- Backs the rear rubber blade of a curved floor squeegee.
- Datum: the floor, and the centre of the squeegee's rear arc. Above lies a stainless plate, 8 mm thick, underside 50 mm up, with a rear edge of 535 mm radius over 103°.
- A 3 mm blade and a 1.5 mm clamping band go on the outer face, under that edge, held by five M5 screws and an M5 knob at each end, all 36 mm up and spaced 16° apart.
- The blade needs about 20 mm of free rubber above the floor to bend.
- A second wall meets this one at both ends.
- Expect knocks of 500 N on the lower edge, and dirty water with detergent all day.
- 300 a year.

The wall is a strip of 5 mm stainless 304, laser-cut flat, rolled, tapped, then stitch-welded under the plate and passivated. Coated mild steel would rust wherever grit and blade changes scratched it.

Its outer face has a radius of 530 mm. That leaves 5 mm under the plate's edge, enough to cover the 4.5 mm of blade and band. It spans 104°. At 102°, the span of the blade, each end would stand 1.8 mm clear of the second wall, and the squeegee would draw air there instead of water. The longer wall runs 3 mm past the second wall's end corner, 0.8 mm clear of it. A TIG fillet along that corner, over the full height of 28 mm, joins the two walls and closes the gap before passivating. Beyond the plate's 103° edge, the wall's last 5 mm lie under the plate's ears for the guard rollers.

The strip runs from 22 to 50 mm above the floor, so 22 mm of blade stays free. A 500 N knock spread over 100 mm of the lower edge bends it with 500 × 28 = 14 N m. The section is 100 × 5² / 6 = 417 mm³, so the stress is 34 MPa. The 5 mm also gives M5 six turns of thread, so there are no loose nuts to lose when a blade is changed.

CAD program (CadQuery, mm):

```python
"""Rear wall."""

import math
import cadquery as cq

THICK = 5
REAR_ARC = (-230, 530, 51)
WALL_HALF = 52  # degrees: the wall outruns the blade's 51 to lap the second wall's end, where a weld joins them
WALL_Z = 22
TOP_PLATE_Z = 50
BAND_SCREW_Z = 36
BAND_SCREWS = 7


def sin(angle):
    return math.sin(math.radians(angle))


def cos(angle):
    return math.cos(math.radians(angle))


def curved(radius, thickness, half_angle, z0, z1):
    """A strip rolled about the z axis, outward from radius, with its middle on +y."""
    outer = radius + thickness
    x, y = sin(half_angle), cos(half_angle)
    return (
        cq.Workplane("XY", origin=(0, 0, z0))
        .moveTo(-radius * x, radius * y)
        .threePointArc((0, radius), (radius * x, radius * y))
        .lineTo(outer * x, outer * y)
        .threePointArc((0, outer), (-outer * x, outer * y))
        .close()
        .extrude(z1 - z0)
    )


def radial(radius, angle, z):
    """On a strip that is rolled about the z axis, so many degrees from +y, looking out."""
    return cq.Plane(
        origin=(radius * sin(angle), radius * cos(angle), z),
        xDir=(-cos(angle), sin(angle), 0),
        normal=(sin(angle), cos(angle), 0),
    )


def band_holes(arc):
    _, radius, half = arc
    return [radial(radius, (half - 3) * (2 * k / (BAND_SCREWS - 1) - 1), BAND_SCREW_Z) for k in range(BAND_SCREWS)]


hole = 5

_, radius, _ = REAR_ARC
result = curved(radius - THICK, THICK, WALL_HALF, WALL_Z, TOP_PLATE_Z)
for place in band_holes(REAR_ARC):
    result = result.cut(cq.Workplane(place).circle(hole / 2).extrude(8, both=True))
```
